- Guides an optional dust film into the end of a sliding carriage, one piece at each end.
- Datum: the carriage's end face x = 0, with the piece outside it; top of the stage's body z = 0; centre plane y = 0.
- Carriage: 18 mm wide, from z = 0.8 to the payload face at z = 6.6, which must stay clear. M1.6 threads 3.4 mm deep at y = ±3.1, z = 4.6; screws M1.6 × 5 with heads 2.4 mm across.
- Film: 10.4 mm wide, 0.1 thick, lying on z = 0. It must rise into a channel 10.64 mm wide whose floor starts at z = 1.4 and climbs at 25°.
- The piece moves over the body without touching it, and rubs only on the film.
- Room along x: 8 mm.
- Load: the film's light drag.
- 1,000 a year.

Metal would scratch the film, so the piece is acetal, which slides well without grease. With so little load it is milled from natural sheet, 3.6 mm thick and 18 mm wide.

It stands from z = 0.4 to 6.5. That clears the body with the film in between, and keeps it 0.1 mm below the payload face. A 25° slope, 10.64 mm wide, is cut into the lower inner edge on an angle plate. It meets the carriage at z = 1.7, 0.3 mm above the channel's floor, so the film passes from one slope to the next without a step.

The screw heads sit in recesses 2.5 mm across and 1.2 mm deep. That leaves 2.4 mm of acetal under them and 2.6 mm of screw in the carriage. The four corners, seen along the travel, are rounded to 0.5 mm.

CAD program (CadQuery, mm):

```python
"""Carriage end. The face against the carriage is x = 0.

The piece's underside is z = 0 here, 0.4 above the top of the stage's body.
BASE_BOTTOM and END_BOTTOM are heights above the body's base, 25.4 below its top.
"""

import math
import cadquery as cq

CLEARANCE = {1.6: 1.8, 2: 2.2, 2.5: 2.7, 3: 3.4}
LEAD_IN = 0.3
PILOT_PLAY = 0.04
CARRIAGE_WIDTH = 18
BASE_BOTTOM, BASE_THICKNESS = 26.2, 3.8
RIB_WIDTH, RIB, STRIP_GAP = 10.6, 1.4, 0.3
STRIP_SLOPE, STRIP_RISE = 25, 1.5
END_THICKNESS, END_BOTTOM, END_HEIGHT, END_RADIUS = 3.6, 25.8, 6.1, 0.5
END_SCREW_SPAN = 6.2
END_HEAD_D, END_HEAD_DEPTH = 2.5, 1.2
BASE_TOP = BASE_BOTTOM + BASE_THICKNESS
CHANNEL_WIDTH, CHANNEL_DEPTH = RIB_WIDTH + PILOT_PLAY, RIB + STRIP_GAP
BASE_SLOPE_FOOT = BASE_THICKNESS - CHANNEL_DEPTH - STRIP_RISE
END_SLOPE_TOP = BASE_BOTTOM + BASE_SLOPE_FOOT + STRIP_GAP - END_BOTTOM
STRIP_GRADE = math.tan(math.radians(STRIP_SLOPE))


def pair(span):
    return [-span / 2, span / 2]


end = (
    cq.Workplane("XY")
    .box(END_THICKNESS, CARRIAGE_WIDTH, END_HEIGHT, centered=(False, True, False))
    .edges("|X")
    .fillet(END_RADIUS)
    .faces(">X")
    .edges()
    .chamfer(LEAD_IN)
)

slope = (
    cq.Workplane("XZ")
    .polyline([(0, 0), (END_SLOPE_TOP / STRIP_GRADE, 0), (0, END_SLOPE_TOP)])
    .close()
    .extrude(CHANNEL_WIDTH / 2, both=True)
)

end = (
    end.cut(slope)
    .copyWorkplane(cq.Workplane("YZ", origin=(END_THICKNESS, 0, 0)))
    .pushPoints([(y, BASE_TOP - END_BOTTOM) for y in pair(END_SCREW_SPAN)])
    .cboreHole(CLEARANCE[1.6], END_HEAD_D, END_HEAD_DEPTH)
)

result = end
```
